When a robot's elbow folds fully, the forearm's hard cover closes over a flat on the elbow's hard cover. A cuff or cable caught there gets marked. Put something soft on the flat.

The flat is 59 mm long. The soft face should be centred 21 mm from its upper edge, midway between two air slits that must stay open and leave 37 mm between them. At full fold the forearm still clears the flat by 6 mm there, and it must not rub.

The elbow can press with 39 N·m at a lever of 92 mm, so about 420 N. Indoor use, both arms alike, 1,000 a year.

A flat pad is all this needs, and it can be cut from sheet without a mould. At 1,000 a year, laser cutting suits so simple an outline. Natural rubber is soft enough not to mark a cuff.

The pad is 27.6 mm wide, which leaves more than 4 mm to the slit on each side. It is 25 mm long; centred 21 mm from the flat's upper edge, it ends 8 mm short of that edge. Over this area 420 N gives 420 / 690 = 0.6 MPa, which the rubber bears.

At 1.5 mm thick it stays over 4 mm clear of the folded forearm, so it never rubs in normal use. The corners have a 2 mm radius, since a sharp corner is where a glued pad starts to peel. The pad is the same both ways round, so it fits either arm.

CAD program (build123d, mm):

```python
"""Elbow bumper."""

from build123d import *

BUMPER = (27.6, 25, 1.5, 2)  # width, length, thickness, corner radius

wide, long, thick, corner = BUMPER
with BuildPart() as pad:
    with BuildSketch():
        RectangleRounded(wide, long, corner)
    extrude(amount=thick)

result = pad.part
```
